- The sole on which a 195 g robot stands, at times on this foot alone.
- Datum: the hip axis, x outboard, y to the rear.
- A servo bracket sits on top, with M2 threads at (12, −13.5), (20, 9.5) and (−9, 9.5). Its outer edge, at x = 23, runs from y = −2.8 to 20.1.
- The ankle axis runs along y at x = 0, 7.4 above this part's top. The foot rolls 90° either way about it.
- The right foot is the mirror image about x = −16.25. Both feet turn up to 30° the same way about their hip axes without touching.
- Screw heads under the body lie 35.3 above the ankle axis.
- The robot's mass centre is 16.25 inboard when upright and 51 above the ankle; it leans 25° outboard.
- Load: 25 N, also on the outer edge. Desks and floors, dry.
- 3,000 a year.

A flat plate is enough: 5052-H32, 1.21 thick, laser cut to 47.5 × 45 with 4 mm corners, countersunk and anodised.

The inner edge is at 12.5. With both feet turned 30° the axes are 28.1 apart across them, which leaves 3.1 between the edges. When the foot rolls, that edge swings on a radius of 15.2 and stays short of the mid-plane at 16.25.

The outer edge is at 35. At 25° of lean the mass centre lies 51 sin 25° − 16.25 cos 25° = 7 outboard, so the robot stands with plenty of sole beyond it. Rolled up 90°, the edge just passes under the screw heads at 35.3.

25 N on the outer edge acts 12 from the bracket: 300 N·mm over the 23 of width that the bracket backs, or 53 MPa against a yield near 190.

Three 90° countersinks, 3.7 across, sink the 3.5 screw heads 0.1 below the sole, so they don't scratch or rock.

CAD program (CadQuery, mm):

```python
"""Left foot."""

import cadquery as cq

SHEET = 1.21
M2_CLEAR = 2.2
SERVO_MID = 5.5  # from the shaft to the middle of the case
FOOT_IN, FOOT_OUT, FOOT_FRONT, FOOT_REAR, FOOT_R = -12.5, 35, -18.8, 26.2, 4
FOOT_SCREWS = [(12, -13.5), (SERVO_MID + 14.5, 9.5), (SERVO_MID - 14.5, 9.5)]
FOOT_SINK = 3.7

# seen from below, y runs the other way
underside = cq.Plane(origin=(0, 0, 0), xDir=(1, 0, 0), normal=(0, 0, -1))

foot = (
    cq.Workplane("XY")
    .center((FOOT_IN + FOOT_OUT) / 2, (FOOT_FRONT + FOOT_REAR) / 2)
    .rect(FOOT_OUT - FOOT_IN, FOOT_REAR - FOOT_FRONT)
    .extrude(SHEET)
    .edges("|Z")
    .fillet(FOOT_R)
    .copyWorkplane(cq.Workplane(underside))
    .pushPoints([(x, -y) for x, y in FOOT_SCREWS])
    .cskHole(M2_CLEAR, FOOT_SINK, 90)
)

result = foot
```
